When the owner takes out a robot vacuum's brush roller to remove hair, the holder of its end bearing comes out with it and must go back without tools. Along the roller axis, from the face of a 2 mm wide rib on the roller's guard, the bearing (4 × 9 × 4) lies at 4.1 to 8.1 mm and the spinning roller tube, 22 mm bore, begins at 3.4 mm. The holder goes upward into a tunnel of 21.2 mm radius with nearly straight sides below the axis, and a ledge 9.1 mm below the axis supports it once the guard is shut. It sees up to 8 N sideways, in dust; 200,000 a year.

This piece slides in and out by hand, so I mould it in acetal, which slips easily and gives a little round a pressed bearing.

A plate 2.4 mm thick follows the tunnel with 0.15 mm of play. Its rounded top centres it, and its straight flanks keep it from turning with the roller. The foot is cut flat 9 mm below the axis and rests over the ledge with 0.1 mm to spare. The plate's back stands 0.1 mm off the rib, which stops it from moving outward, and its front stays 0.9 mm short of the spinning tube.

From the plate a 13 mm boss reaches into the tube, so the bearing sits inside the roller and takes no extra length. Its seat is 8.96 mm, a light press. A 7 mm hole behind leaves a shoulder for the outer ring only. That hole stops 2 mm short of the back, which closes the bearing's outer side to dust. Its inner side is open to dust that passes the 0.9 mm gap into the tube, so the bearing needs shields of its own: order the 684ZZ, which is the 4 mm wide one.

The model, in CadQuery:

```python
"""Bearing cap. z runs along the roller's axis into the roller, from the plate's back, which stands 0.1 mm off the rib's face; +y is up."""

from math import asin, cos, sin
import cadquery as cq

DRAFT = 0.6  # least draft of walls, ribs and bosses
WALL = 3
LEAD_IN = 0.3
ROOT = WALL / 4
PRESS = 0.04
BALL_684 = (4, 9, 4, 5.6)
ROLLER_R = 20
TUNNEL_R = 21.2

CAP_FOOT = 11
CAP_L = 8

# Lies in the tunnel's end, whose straight flanks keep it from turning
_, outside, width, _ = BALL_684
top_r = TUNNEL_R - 0.15
low_r = TUNNEL_R - 0.05
lean = asin((low_r - top_r) / ROLLER_R)  # the flanks spread slightly toward the foot
flank_x, flank_y = top_r * cos(lean), top_r * sin(lean)
foot_y = CAP_FOOT - ROLLER_R
foot_x = (top_r - foot_y * sin(lean)) / cos(lean)

cap = (
    cq.Workplane("XY")
    .moveTo(-foot_x, foot_y)
    .lineTo(foot_x, foot_y)
    .lineTo(flank_x, flank_y)
    .threePointArc((0, top_r), (-flank_x, flank_y))
    .close()
    .extrude(2.4)
)

boss = (
    cq.Workplane("XY", origin=(0, 0, 2.4))
    .circle((outside + 4) / 2)
    .extrude(CAP_L - 2.4, taper=DRAFT)
)
cap = (
    cap.union(boss)
    .edges(cq.selectors.BoxSelector((-7, -7, 2.3), (7, 7, 2.5), boundingbox=True))
    .fillet(ROOT)
)

cap = (
    cap.faces(">Z").workplane(origin=(0, 0, CAP_L))
    .hole(outside - PRESS, width)
    .faces(">Z").edges(cq.selectors.RadiusNthSelector(0))
    .chamfer(LEAD_IN)
    .faces(">Z").workplane(origin=(0, 0, CAP_L))
    .hole(outside - 2, CAP_L - 2)
)

result = cap
```
